- Upper shell of a pluggable optical module; closes the lower shell and holds the circuit board down.
- Datum (mm): x from the optical port, y from the centreline, z from the module's lowest plane.
- Lower shell: seam at z 9.9, 18.35 wide. Tapped M1.6 at x 15, y ±7.15, and x 46.7 and 78.4, y ±7.3; countersunk screws, heads 2.4. Conductive gaskets in the seam at x 26 to 44 and 58.2 to 76.2, y ±7.15 to 7.75, 0.1 proud.
- Cage: top at z 11.9 behind x 35; z 13.5 allowed in front. Behind x 80, keep clear below z 11.
- Grip: keep within y ±7.35 before x 7.5.
- Board: upper face z 9.65, ledges beneath at x 34, 42, 52, 59, y ±6.1 to 6.95. Parts on the upper face reach z 10.9, within y ±5.4.
- Port insert: 12.8 wide, top z 11.85, to x 13.3.
- Behind it: clip 8.6 wide, x 18 to 20.4, top z 11.4. Springs at x 16.6 to 23.9, y ±7, top z 8.7, to be kept down. Fibres pass the lower shell's wall at x 20.4 to 21.4 in a gap 3.6 wide, to be closed down to z 8.25.
- Latch arms (the slider): strip 0.3 thick, upper edge z 10.7, at y ±8.3 to x 13.2, ±9.03 from x 14.2 to 56.6 and ±8.03 from x 59.7 to 63.3. Lugs at x 10.6 to 12.4, y ±8.3, top z 11.8; ears at x 61.1 to 62.3, y ±8.03, top z 11.2. They slide 1.7 forward, then pull with 25 N each.
- Front air 2.5 m/s; no radio leakage.
- 100,000 a year.

The cover needs thin walls, fins and many small inside features, 100,000 times a year. That calls for a zinc die casting parted at the seam, with nickel plating for a conductive joint. The screws are 31.7 apart, and plated faces touch reliably only near them; between them the cover's seam face presses the gaskets down by 0.1.

The roof is 0.8 thick over the board, from z 11.1 to 11.9. Over the port it is 0.7, under channels 0.8 deep; the fins are 0.6 at the crest and stand in the front air. The top stays at z 13.4.

Four pairs of ribs come down to z 9.65 exactly above the board's ledges, so the board is clamped and not bent. Each lug runs in a pocket whose front end is at x 8.9, 1.7 ahead of the lug at rest; this wall ends the stroke and takes the 25 N.

The screw holes are cored at 1.7 and countersunk, so no head stands above the body. Behind x 80 only a lip 0.65 thick continues. A recess 0.05 deep takes a label.

CAD program (CadQuery, mm):

```python
"""Cover."""

from math import cos, radians, sin, tan
import cadquery as cq

HALF, FACE, HEIGHT = 18.35 / 2, 3.4, 8.5  # half width, level of the thermal face, body height
BACK = FACE + HEIGHT  # label face
SEAM = BACK - 2
STEP, RAMP, NOSE, TIP = 7.5, 29, 35, 93.3
STOP = TIP - 10.1  # QSFP-DD stop face
REAR = STOP - 3.2  # end wall, clear of the QSFP-DD connector's mouth 2.9 before the stop
LATCH = TIP - 29.6
SHOULDER_LEAD = (0.6, 0.4)  # takes the cage's lifted flap over from the slider's crest, which gives under it
SNOUT = 7.35  # half width between the cheeks of the tab
CORNER = (1.2, 0.5)  # lead-in on the rear corners
DRAFT = 2
FIN_GAPS, FIN_RIM = 11, 0.7
FIN_T = 0.6  # at the crest, where the fins are thinnest
COVER_FIN, COVER_ROOT, COVER_PITCH = 13.4, 12.6, 1.6
SCREW_LAND = (4, 4.1)  # length, and inner edge
SHIELD_END, SHIELD_HALF, SHIELD = 86.5, 7.7, 0.65
LABEL_X, LABEL, LABEL_T, LABEL_R = 63.5, (26.8, 16), 0.05, 0.6
CLEAR_HOLE = 1.7
HEAD = 2.4
BOSS = 1.6
MID_SCREW_X, REAR_SCREW_X, NOSE_SCREW_X, NOSE_SCREW_Y = 46.7, REAR - BOSS, 15, 7.15
SCREW_Y = 7.3
BODY_SCREWS = [(x, s * SCREW_Y) for x in (MID_SCREW_X, REAR_SCREW_X) for s in (-1, 1)]
NOSE_SCREWS = [(NOSE_SCREW_X, s * NOSE_SCREW_Y) for s in (-1, 1)]
STRIP, PLAY, STROKE = 0.3, 0.1, 1.7
BEND_R = 4 * STRIP  # as spring strip needs
GROOVE = (4.4, 10.8)
CHEEK = (0.7, 6.7)
CHEEK_Y = 8.3
RUN_Y = HALF - STRIP / 2
JOG_X, JOG_ANGLE, DIP_X, DIP, DIP_ANGLE = 13.2, 35, LATCH - 7.1, 1, 18
ARM_END = LATCH - 0.4
CAM_ANGLE, CURL_ANGLE, CURL = 40, 20, 1.15  # the stroke brings the crest 0.4 before the shoulder, under the tip of the cage's flap
CAM_RISE = DIP + (BEND_R + STRIP / 2) * (cos(radians(CAM_ANGLE - CURL_ANGLE) / 2) / cos(radians(CAM_ANGLE + CURL_ANGLE) / 2) - 1)  # the round crest lies flush with the body
CREST = (ARM_END + CAM_RISE / tan(radians(CAM_ANGLE)), RUN_Y - DIP + CAM_RISE)
LUG, LUG_TOP = (10.6, 12.4), 11.8  # ends the stroke in the cover and takes the pull edge on
EAR, EAR_TOP = (LATCH - 2.6, LATCH - 1.4), 11.2  # keeps the arm's end in its groove
TONGUE_X = 24.2
TONGUE_Z = (7, 9)
ARM_PATH = [(CHEEK[0], CHEEK_Y), (JOG_X, CHEEK_Y), (JOG_X + (RUN_Y - CHEEK_Y) / tan(radians(JOG_ANGLE)), RUN_Y),
            (DIP_X, RUN_Y), (DIP_X + DIP / tan(radians(DIP_ANGLE)), RUN_Y - DIP), (ARM_END, RUN_Y - DIP),
            CREST, (CREST[0] + CURL * cos(radians(CURL_ANGLE)), CREST[1] - CURL * sin(radians(CURL_ANGLE)))]
SPRING_D = 1.8
SPRING_X = 16.6
SPRING_Y = 7
SPRING_Z = TONGUE_Z[0] + SPRING_D / 2 - PLAY
PORT_Z, CATCH_X = 7, 2.2
FERRULE_X = CATCH_X + 8.3
PORT_FACE = 0.15
PORT = (12.8, 9.7)
PORT_LENGTH = 13.3
MT = (6, 6.4, 2.5)
MT_FLANGE = (2, 7, 3)
SHOULDER_X = FERRULE_X + MT[0]
KEEPER_X = SHOULDER_X + MT_FLANGE[0]
KEEPER_T = 0.2
CLIP = (1.4, 8.6, 8.8)
CLIP_RIB = (0.5, 0.1)
CRUSH = 0.03  # what the clip's crush ribs give at assembly
WALL_X = KEEPER_X + KEEPER_T + CLIP[0] + CLIP_RIB[1] - CRUSH  # at the foot of the wall behind the clip
NOSE_FLOOR = 2.6
CEILING = 11.1
NOSE_CEILING = 11.9
ROOM_X, ROOM_HALF, NOSE_HALF, CROSS_WALL, FIBRE_GAP = 25.2, 6.95, 5.1, 1.2, (3.6, 2.5)
LEDGES = (34, 42, 52, 59)
LEDGE = (2, 6.1)
BOARD_Z = BACK - 2.25


def block(xs, ys, zs, draft=0, r=0):
    """A block over xs and ys from the first z to the second, widening by draft on its way."""
    height = zs[1] - zs[0]

    def plan(grow):
        sketch = cq.Sketch().rect(abs(xs[1] - xs[0]) + 2 * grow, abs(ys[1] - ys[0]) + 2 * grow)
        return sketch.vertices().fillet(r + grow) if r else sketch

    if draft:
        end = plan(abs(height) * tan(radians(draft))).moved(cq.Location(cq.Vector(0, 0, height)))
        part = cq.Workplane("XY").placeSketch(plan(0), end).loft()
    else:
        part = cq.Workplane("XY").placeSketch(plan(0)).extrude(height)
    return part.translate((sum(xs) / 2, sum(ys) / 2, zs[0]))


def prism(points, plane, start, end):
    """An outline on a plane, drawn out along its normal from start to end."""
    return cq.Workplane(plane).workplane(offset=start).polyline(points).close().extrude(end - start)


def about(middle, size):
    return middle - size / 2, middle + size / 2


def both(half):
    return -half, half


def pair(shape):
    """A shape and its mirror image on the other side of the module."""
    return shape.union(shape.mirror("XZ"))


def pocket(xs, half, zs):
    """A cored room in a shell, from its floor to the seam, drafted and rounded."""
    return block(xs, both(half), zs, DRAFT, 0.6).faces(">Z").edges().fillet(0.35)


def fin_gaps(root, tip, pitch):
    """The gaps between the nose's fins; the outer two begin behind the tab."""
    width = pitch - FIN_T - 2 * abs(tip - root) * tan(radians(DRAFT))
    gap = block((-1, NOSE), both(width / 2), (root, 2 * tip - root), DRAFT).val()
    gaps = cq.Workplane("XY").rarray(1, pitch, 1, FIN_GAPS).eachpoint(lambda loc: gap.moved(loc), combine=True)
    return gaps.cut(pair(block((-2, STEP + FIN_RIM), (SNOUT - FIN_RIM, HALF), (-2, COVER_FIN + 2))))


def arm_groove():
    """Room for one arm over its stroke; its rear end is the latch shoulder."""
    back = STRIP / 2 + PLAY
    floor = [(x + PLAY, y - back) for x, y in ARM_PATH[:3]] + [(x - STROKE - PLAY, y - back) for x, y in ARM_PATH[3:5]]
    shoulder = [(LATCH, floor[-1][1]), (LATCH, HALF - SHOULDER_LEAD[1]), (LATCH + SHOULDER_LEAD[0], HALF), (LATCH + SHOULDER_LEAD[0], HALF + 1)]
    return prism([*floor, *shoulder, (floor[0][0], HALF + 1)], "XY", *GROOVE)


def cover_blank():
    """The cover's outside, drafted from the seam."""
    plan = [(PORT_FACE, SNOUT), (STEP, SNOUT), (STEP, HALF), (REAR - CORNER[0], HALF), (REAR, HALF - CORNER[1]), (REAR, SHIELD_HALF), (SHIELD_END, SHIELD_HALF)]
    blank = (
        cq.Workplane("XY", origin=(0, 0, SEAM))
        .polyline([(x, -y) for x, y in plan] + plan[::-1])
        .close()
        .extrude(COVER_FIN - SEAM, taper=1)
    )
    return blank.cut(prism([(RAMP, COVER_FIN), (NOSE, BACK), (TIP, BACK), (TIP, COVER_FIN)], "XZ", *both(HALF + 1)))


low, rear_wall = SEAM - 0.1, REAR - CROSS_WALL
cover = cover_blank().cut(block((REAR, TIP), both(HALF), (low, BACK - SHIELD)))

# Rooms, pockets for the slider's lugs and ears, bosses, and the ribs over fibres, springs and board
for xs, half, ceiling in [((-1, PORT_LENGTH + 0.4), PORT[0] / 2 + 0.25, NOSE_CEILING),
                          ((PORT_LENGTH - 1, WALL_X + 0.35), NOSE_HALF, NOSE_FLOOR + CLIP[2] + 0.1),
                          ((WALL_X + CROSS_WALL + 0.2, ROOM_X + 1), NOSE_HALF, CEILING),
                          ((ROOM_X, rear_wall), ROOM_HALF + 0.1, CEILING)]:
    cover = cover.cut(pocket(xs, half, (ceiling, low)))
for xs, y, top in (((LUG[0] - STROKE, LUG[1] + 0.2), CHEEK_Y, LUG_TOP), ((EAR[0] - STROKE - 0.2, EAR[1] + 0.2), RUN_Y - DIP, EAR_TOP)):
    cover = cover.cut(pair(block(xs, (y - STRIP / 2 - PLAY, y + STRIP / 2 + PLAY / 2), (top + PLAY, low), DRAFT)))
    cover = cover.cut(pair(prism([(y, GROOVE[1]), (y + 0.5, GROOVE[1]), (y, GROOVE[1] + 0.3)], "YZ", *xs)))
boss = cq.Solid.makeCone(BOSS, BOSS + 0.05, CEILING - SEAM)
bosses = (
    cq.Workplane("XY", origin=(0, 0, SEAM))
    .pushPoints(BODY_SCREWS)
    .eachpoint(lambda loc: boss.moved(loc), combine=True)
    .intersect(block((0, REAR - 0.3), both(HALF - 0.7), (0, BACK)))
)
cover = (
    cover.union(bosses)
    .union(block((WALL_X + 0.5, WALL_X + CROSS_WALL + 0.05), both(FIBRE_GAP[0] / 2), (PORT_Z + FIBRE_GAP[1] / 2, SEAM), DRAFT))
    .union(pair(block((SPRING_X + 0.4, TONGUE_X - STRIP - STROKE - 0.3), about(SPRING_Y, 1.2), (SPRING_Z + SPRING_D / 2 + 0.15, SEAM), DRAFT)))
    .union(block((rear_wall + 0.05, REAR), both(SCREW_Y - BOSS - 0.2), (BOARD_Z, SEAM)))
)
for x in LEDGES:
    cover = cover.union(pair(block(about(x, LEDGE[0]), (LEDGE[1], ROOM_HALF + 0.1), (BOARD_Z, CEILING + 0.1), DRAFT)))
cover = cover.cut(pair(arm_groove()))
lands = pair(block(about(NOSE_SCREW_X, SCREW_LAND[0]), (SCREW_LAND[1], HALF), (BACK, COVER_FIN + 2)))
cover = cover.cut(fin_gaps(COVER_ROOT, COVER_FIN, COVER_PITCH).cut(lands))
cover = cover.cut(block(about(LABEL_X, LABEL[0] + 0.2), both(LABEL[1] / 2 + 0.1), (BACK - LABEL_T, BACK), 0, LABEL_R + 0.1))
for screws, z in ((BODY_SCREWS, BACK), (NOSE_SCREWS, COVER_FIN)):
    cover = (
        cover.copyWorkplane(cq.Workplane("XY", origin=(0, 0, z)))
        .pushPoints(screws)
        .cskHole(CLEAR_HOLE, HEAD, 90, COVER_FIN - SEAM)
    )

result = cover
```
